Between the gear case and the nose cover of a wheelchair's lifting actuator, the motor and push rod need a housing. Each chair has two actuators, so 400 a year.

Measure z along the rod from the actuator's trunnion axis, and y from the rod's axis toward the motor.

- **Gear case:** 52 mm wide, from y = -32 to 68. Its shoulder is at z = 8. From there a 49 × 97 mm spigot runs to z = 20, with M4 threads at z = 14, x = ±19, in its two narrow sides.
- **Nose cover:** its skirt slips over the housing from z = 101 and stops on its end at z = 121. Tapping screws of 2.9 mm enter at z = 111, x = ±19, on the same two sides.
- **Lead:** 6 mm, in a rubber grommet with a 9 mm groove, through the side at y = -32, at x = 16.5, z = 66.
- **Rating plate:** 70 × 40 mm, on a broad side.

The rod's thrust goes through the case, so only small side forces from the nose arrive here.

This is a cover that also keeps the nose in line. With no thrust in it, a thin closed box is enough, and a closed section stays stiff in twist.

- **Section:** 52 × 100 mm outside with 2 mm corners, flush with the gear case.
- **Wall:** 1.2 mm. It leaves 0.3 mm of play a side round the 49 × 97 spigot, which an extruded section needs to slide on.
- **Length:** 113 mm, from the case's shoulder to the cover's stop, so both ends are located by their faces.
- **Holes:** four of 4.5 mm for the M4 screws, four 2.3 mm pilots for the tapping screws, and one of 9 mm for the grommet. The two screw rows lie on the same sides, so one jig drills them.

I saw it from 6061 box section; so thin a wall at this size is a special order. The broad sides have no holes, which leaves a clean face for the rating plate. Bent sheet would need a seam along its length.

CAD program (CadQuery, mm):

```python
"""Actuator sleeve."""

import cadquery as cq

CLEAR = {3: 3.4, 4: 4.5, 5: 5.5, 6: 6.6, 8: 8.5}
PILOT = {2.2: 1.8, 2.9: 2.3, 4.2: 3.4}  # for tapping screws
TUBE_R = 2  # corner of the box sections
GROMMET_WALL = 1.5  # a grommet's groove
LIFT_LEAD_D = 6
CASE_W = 52
CASE_LOW = -32
CASE_HIGH = 68
CASE_FRONT = 8
SLEEVE_WALL, SLEEVE_TO, SLEEVE_SCREW_X, SLEEVE_SCREW_AT = 1.2, 121, 19, (14, 111)
LEAD_EXIT = (16.5, 66)

CASE_H, CASE_MID = CASE_HIGH - CASE_LOW, (CASE_HIGH + CASE_LOW) / 2


def rounded_bar(inset):
    """The box section's outline, moved in by inset, over the sleeve's length."""
    return (
        cq.Workplane("XY", origin=(0, CASE_MID, CASE_FRONT))
        .rect(CASE_W - 2 * inset, CASE_H - 2 * inset)
        .extrude(SLEEVE_TO - CASE_FRONT)
        .edges("|Z")
        .fillet(TUBE_R - inset)
    )


sleeve = rounded_bar(0).cut(rounded_bar(SLEEVE_WALL))

low_side = cq.Workplane("XZ", origin=(0, CASE_LOW, 0))
for z, size in zip(SLEEVE_SCREW_AT, (CLEAR[4], PILOT[2.9])):
    sleeve = (
        sleeve.copyWorkplane(low_side)
        .pushPoints([(x * SLEEVE_SCREW_X, z) for x in (-1, 1)])
        .hole(size)
    )
sleeve = (
    sleeve.copyWorkplane(low_side)
    .pushPoints([LEAD_EXIT])
    .hole(LIFT_LEAD_D + 2 * GROMMET_WALL, 2 * SLEEVE_WALL)
)

result = sleeve
```
